Design the piece that ends the waist travel of a welding robot when a program overruns at full speed. It stands upright in a blind socket in the iron base, 40 mm in bore and 45 deep, where an M8 set screw bears on it 11 mm below the rim. A lug on the turning turret strikes it from either side; the lug's lower edge is 46 mm above the rim, and other parts sweep past 68 mm above it. The blow carries 340 J. Neither casting may see more than 20 kN, and the turret may run on by 30 mm. A urethane sleeve, bored to suit, goes over the top for gentle touches. The piece is renewed after a crash; 400 a year go into new robots.

A rigid post would pass the whole blow to the castings, so this one is meant to bend. It is turned from normalised S355 and left soft, because a hardened post could snap.

The neck is 20 mm thick. At the grade's nominal 355 MPa it becomes fully plastic at 355 × 20³ / 6 = 473 N m, which on the 40 mm from its root radius to the lug's edge is 11.8 kN. A 25 mm neck would need 23 kN, more than the castings may see. Taking 340 J in 23 mm means a mean force of 14.8 kN, which the steel reaches as it hardens; a crash test must confirm that.

The shank fills the 40 mm socket for 44 mm. A 44 mm collar rests on the rim and sets the height, so the shank never touches bottom. A 4 mm radius leads the neck into the collar and keeps the bend from starting at a sharp corner. The top ends 64 mm above the rim, 4 below the parts that pass over it.

The model, in CadQuery:

```python
"""Stop post, upright, with z = 0 at the foot of its shank; the socket's rim is at z = 44."""

import cadquery as cq

FIT = 0.04  # comes off a spigot or pilot
LEAD = 0.5  # lead-in chamfer
STOP_SOCKET = (40, 44)
STOP_NECK = 20
STOP_ROOT = (2, 4)
STOP_COLLAR = STOP_SOCKET[1] + STOP_ROOT[0]

shank_r = (STOP_SOCKET[0] - FIT) / 2
collar_r = (STOP_SOCKET[0] + 4) / 2
neck_r = STOP_NECK / 2
rim = STOP_SOCKET[1]
top = STOP_SOCKET[1] + 64
root = STOP_ROOT[1]

result = (
    cq.Workplane("XZ")
    .moveTo(0, 0)
    # shank
    .lineTo(shank_r - LEAD, 0)
    .lineTo(shank_r, LEAD)
    .lineTo(shank_r, rim)
    # collar
    .lineTo(collar_r - LEAD, rim)
    .lineTo(collar_r, rim + LEAD)
    .lineTo(collar_r, STOP_COLLAR - LEAD)
    .lineTo(collar_r - LEAD, STOP_COLLAR)
    # neck, with the radius at its root
    .lineTo(neck_r + root, STOP_COLLAR)
    .tangentArcPoint((-root, root), relative=True)
    .lineTo(neck_r, top - LEAD)
    .lineTo(neck_r - LEAD, top)
    .lineTo(0, top)
    .close()
    .revolve(360, (0, 0, 0), (0, 1, 0))
)
```
